- Two of these hold the slide holder on a microscope stage, and users take the holder off without tools.
- Datum: the holder's top face.
- Holder: 1.5 mm stainless sheet with slots 3.4 mm wide, open to the rear. It slides out forward once the screws are loosened.
- Carriage below: M3 threads right through, from 1.5 to 7.7 mm down. A gear rack lies directly beneath one of them, so nothing may come out below.
- Tightened with two fingers to about 100 N mm.
- The nearest glass is over 30 mm away, so height above the holder is not critical.
- Handled daily and wiped with 70% ethanol, at 5 to 40 °C.
- 1,600 a year.

What matters is a good finger grip on a small M3 screw. The head is 7.5 mm across and 3.5 mm high with a straight knurl. At 100 N mm each finger pulls with 100 / 7.5 = 13 N.

A 5 mm neck lifts the head 3 mm off the sheet, so that fingertips get round the knurl without scraping on the holder. The neck's lower end is also the clamping shoulder. It overlaps the 3.4 mm slot by 0.8 mm on each side, and a half turn or so frees the sheet.

The threaded end is 6 mm long. Less 1.5 mm of sheet, that puts 4.5 mm in the carriage, one and a half diameters, and stops 1.7 mm short of the rack.

The screw is turned from brass C360, thread and knurl in one chucking, and the head is then faced. Chrome plating protects it from hands and ethanol. Chamfers at the tip and the head's top take off the sharp edges.

The model, in CadQuery:

```python
"""Thumbscrew. Origin on the shoulder."""

import cadquery as cq

M3 = 3
THUMB_HEAD_D, THUMB_HEAD_H, THUMB_NECK_D, THUMB_NECK_H, THUMB_L = 7.5, 3.5, 5, 3, 6
KNURL_DEPTH, KNURL_TEETH = 0.25, 28


def section(*points):
    """Half the section of a turned piece, from (diameter, z) corners."""
    return cq.Workplane("XZ").polyline([(d / 2, z) for d, z in points]).close()


def knurl(d):
    """The grooves of a straight knurl."""
    return cq.Workplane("XY").polarArray(d / 2, 0, 360, KNURL_TEETH).polygon(4, 2 * KNURL_DEPTH)


top = THUMB_NECK_H + THUMB_HEAD_H
screw = section(
    (0, top), (THUMB_HEAD_D - 0.8, top), (THUMB_HEAD_D, top - 0.4), (THUMB_HEAD_D, THUMB_NECK_H), (THUMB_NECK_D, THUMB_NECK_H),
    (THUMB_NECK_D, 0), (M3, 0), (M3, 0.4 - THUMB_L), (M3 - 0.8, -THUMB_L), (0, -THUMB_L),
).revolve(360, (0, 0, 0), (0, 1, 0))

result = screw.cut(knurl(THUMB_HEAD_D).extrude(top))
```
